Closing a mower's tail and housing its lithium battery is one part's job, 100,000 a year. From the ground under the rear axle (x rearward, z up), the chassis ends at x 84, with 3.5 mm screw bosses at y ±20, z 90 and 174, whose faces are at x 96.5. Above, the shell comes down to z 214; its rear face has an opening for this part, about y ±50 and up to z 225. The 0.5 kg pack fills x -23 to 98, y ±38 and z 100.2 to 162, but ahead of x 4 only to z 148; its plug faces forward at z 156. A door with a sponge gasket, about 84 x 69 mm, closes behind it on screws at y ±38, z 89 and 174. A magnetic key, with soft ribs that grip a 10 mm hole, goes in 14 mm deep at y -38, z 201; its switch is screwed on at y -49 and -17, x 80. An infrared receiver looks out at y 14, z 202. Rain and hose jets reach it all.

A lithium pack in a plastic box asks for a plastic that puts itself out, hence PC-ABS V0. Panel and battery tunnel are one injection moulding, so there is no joint between them to leak.

The tunnel is formed from behind and narrows by 0.5° so that its core comes out. It starts with 2 mm beside the pack and still has 0.9 mm a side at the far end. Like the pack, it steps down in front. The step's face has the opening for the battery's socket, so pushing the pack home also plugs it in. The opening is 16.3 x 6.3 mm. At 16 x 6 mm, exactly the socket's size, it would leave no room for tolerances or for the glue that seals it.

Walls are 2.5 mm. A rebate 0.8 mm deep round the mouth places the door's gasket.

The key's socket is a blind hole, 14 mm deep with a 2 mm floor. The magnet works the switch through the plastic, so water has no way in. A web 4 mm wide joins this socket to the switch's boss at y -49. Without it, the mould would have only 0.7 mm of steel, 13 mm deep, between the two, too thin to last. Beside the web, the steel is at least 1.6 mm thick. The infrared receiver looks through a 7 mm hole, in a shallow recess that takes a bonded window.

The part in FreeCAD (millimetres):

```python
"""Tail panel. Closes the tail, and carries the battery tunnel and the key's socket."""

import math
import FreeCAD as App
import Part
from FreeCAD import Vector

SIDES = (-1, 1)
WALL = 2.5
GAP = 0.5  # seams between mouldings
BIG, MID, SMALL = 4.2, 3.5, 2.9  # thread-forming screws
PILOT = {BIG: 3.3, MID: 2.7, SMALL: 2.3}
CLEAR = {BIG: 4.6, MID: 3.9, SMALL: 3.2}
BOSS = {BIG: 8.4, MID: 7.2, SMALL: 6.0}
NOTCH_Z = 214
TAIL_Z = 83
TAIL_X = 84
PANEL_X = 99
MOUTH = (40, 99, 164)  # battery tunnel: half width, floor, roof
TUNNEL_END, STEP_X, STEP_Z = -24.5, 3, 150
DOOR_SCREWS = [(s * 38, z) for s in SIDES for z in (89, 174)]
PANEL_SCREWS = [(s * 20, z) for s in SIDES for z in (90, 174)]
KEY_Y, KEY_Z = -38, 203
TAIL_ARCH = [(50, NOTCH_Z - GAP, 0), (47, 224.5, 6)]  # (y, z): the tail panel rises into the shell
WINDOW = (-26, 39, 193, 221)  # infrared window: y from, y to, z from, and a height 4 above its top
PLUG_Z = 156


def tan(degrees):
    return math.tan(math.radians(degrees))


def across(half):
    """Corners on the +x side of a sketch, completed by their mirror images."""
    return [*half, *((-c[0], *c[1:]) for c in reversed(half) if c[0])]


def rect(x0, x1, y0, y1, radius=0.0):
    return [(x0, y0, radius), (x1, y0, radius), (x1, y1, radius), (x0, y1, radius)]


def shifted(corners, grow):
    """The same corners, counterclockwise, moved outward by grow, with their radii."""
    points, out = [Vector(x, y, 0) for x, y, radius in corners], []
    for k, (x, y, radius) in enumerate(corners):
        a = (points[k] - points[k - 1]).normalize()
        b = (points[(k + 1) % len(points)] - points[k]).normalize()
        p = points[k] + Vector(a.y + b.y, -a.x - b.x, 0) * (grow / (1 + a.dot(b)))
        out.append((p, radius and max(radius + grow * math.copysign(1, a.cross(b).z), 0.2), a, b))
    return out


def outline(corners, grow=0.0, z=0.0):
    """A closed wire of lines and corner arcs."""
    stops, up = [], Vector(0, 0, z)
    for p, radius, a, b in shifted(corners, grow):
        half = math.acos(max(-1, min(1, a.dot(b)))) / 2
        reach = radius * math.tan(half)
        middle = p + (b - a).normalize() * (radius * (1 / math.cos(half) - 1)) + up if radius else None
        stops.append((p - a * reach + up, middle, p + b * reach + up))
    edges = []
    for (start, middle, end), following in zip(stops, stops[1:] + stops[:1]):
        if middle is not None:
            edges.append(Part.Arc(start, middle, end).toShape())
        edges.append(Part.LineSegment(end, following[0]).toShape())
    return Part.Wire(edges)


def stack(corners, levels):
    """A solid through one outline at several (height, grow) levels."""
    return Part.makeLoft([outline(corners, grow, z) for z, grow in levels], True, True)


def prism(corners, z0, z1, grow=0.0, draft=1.0):
    """An extrusion that has its size at z0 and narrows toward z1 by the draft."""
    if not draft:
        return Part.Face(outline(corners, grow, z0)).extrude(Vector(0, 0, z1 - z0))
    return stack(corners, [(z0, grow), (z1, grow - abs(z1 - z0) * tan(draft))])


def turned(profile, x=0.0, y=0.0):
    """A solid of revolution from corners (radius, z)."""
    points = [Vector(r, 0, z) for r, z in profile]
    face = Part.Face(Part.makePolygon(points + points[:1]))
    return face.revolve(Vector(0, 0, 0), Vector(0, 0, 1), 360).translated(Vector(x, y, 0))


def post(x, y, z0, z1, d, draft=0.0):
    """A round boss or hole, d across at z0, narrowing toward z1 by the draft."""
    return turned([(0, z0), (d / 2, z0), (d / 2 - abs(z1 - z0) * tan(draft), z1), (0, z1)], x, y)


END = App.Placement(Vector(0, 0, 0), App.Rotation(Vector(1, 1, 1), 120))  # sketches in (y, z), heights along +x


def boss(x, y, tip, root, screw):
    """A screw boss, thinnest at its tip."""
    return post(x, y, tip, root, BOSS[screw], -0.5)


def pilot(x, y, mouth, floor, screw):
    """The drafted hole for a thread-forming screw, with its lead-in."""
    r, way = PILOT[screw] / 2, math.copysign(1, floor - mouth)
    return turned([(0, mouth), (r + 0.4, mouth), (r, mouth + 0.5 * way), (r, mouth + 2 * way),
                   (r - (abs(floor - mouth) - 2) * tan(0.6), floor), (0, floor)], x, y)


def tunnel(grow=0.0):
    """The battery's tunnel; it steps down toward the front, where the socket sits."""
    half, floor, roof = MOUTH
    mouth = PANEL_X + 1 if not grow else PANEL_X - 1
    rear = prism(rect(-half, half, floor, roof, 5), mouth, STEP_X - grow, grow, 0.5)
    front = prism(rect(-half + 0.8, half - 0.8, floor + 0.8, STEP_Z, 4.2), STEP_X + 6, TUNNEL_END - grow, grow, 0.5)
    return rear.fuse(front)


PANEL = across([(52.5, TAIL_Z - 2, 7), (60.5, 200, 0), (59.5, NOTCH_Z - GAP, 0), *TAIL_ARCH])
REED_OFFSET, REED_HOLES = 5, (-16, 16)  # the key's magnet faces one end of the reed, so that its flux runs along the blades
KEY_SENSOR = (KEY_Y + REED_OFFSET, KEY_Z - 2, 80)  # y, z and x of the switch that the key closes
KEY_DEPTH = 14
IR_AT = (14, 202)


def seal_line():
    half, floor, roof = MOUTH
    return rect(-half - 2.2, half + 2.2, floor - 2.2, roof + 2.2, 7)


y0, y1, z0, z1 = WINDOW
panel = stack(PANEL, [(TAIL_X + 0.3, 0), (TAIL_X + 2, -0.03), (PANEL_X - 3, -2), (PANEL_X, -4.5)])
panel = panel.cut(stack(PANEL, [(TAIL_X, -WALL), (PANEL_X - 4, -4.2), (PANEL_X - WALL, -4.9)]))
panel = panel.fuse(tunnel(WALL))
panel = panel.cut(tunnel())
panel = panel.fuse([post(y, z, TAIL_X + 1.5, PANEL_X - 1, BOSS[MID], -0.5) for y, z in DOOR_SCREWS])
panel = panel.cut([pilot(y, z, PANEL_X, TAIL_X + 3.4, MID) for y, z in DOOR_SCREWS]
                  + [post(y, z, PANEL_X - WALL, PANEL_X, CLEAR[MID]) for y, z in PANEL_SCREWS])
panel = panel.cut(prism(rect(-8, 8, PLUG_Z - 3, PLUG_Z + 3, 1), STEP_X - WALL, STEP_X, 0.15, 0))  # the battery's socket, with room for its glue
panel = panel.cut(prism(seal_line(), PANEL_X - 0.8, PANEL_X, 1.9, 0))  # rebate of the door's gasket
# Key socket, and the bosses of its switch
panel = panel.fuse(post(KEY_Y, KEY_Z - 2, PANEL_X - 1, KEY_SENSOR[2] + 3, 14.4, 1))
# A web to the nearer boss, where the mould's steel would be too thin
panel = panel.fuse(prism(rect(KEY_SENSOR[0] + REED_HOLES[0], KEY_Y, KEY_SENSOR[1] - 2, KEY_SENSOR[1] + 2), PANEL_X - 1, KEY_SENSOR[2] + 3))
panel = panel.cut(post(KEY_Y, KEY_Z - 2, PANEL_X, PANEL_X - KEY_DEPTH, 10, 1))
for u in REED_HOLES:
    panel = panel.fuse(boss(KEY_SENSOR[0] + u, KEY_SENSOR[1], KEY_SENSOR[2], PANEL_X - 1, SMALL))
    panel = panel.cut(pilot(KEY_SENSOR[0] + u, KEY_SENSOR[1], KEY_SENSOR[2], PANEL_X - WALL, SMALL))
# Window for the dock's infrared beacon, in a shallow rebate
panel = panel.cut(prism(rect(y0, y1, z0, z1 - 4, 3), PANEL_X - 1.2, PANEL_X, 0.15, 0))
panel = panel.cut(post(*IR_AT, PANEL_X - WALL, PANEL_X, 7))

result = panel.removeSplitter()
result.Placement = END
Part.show(result)
```
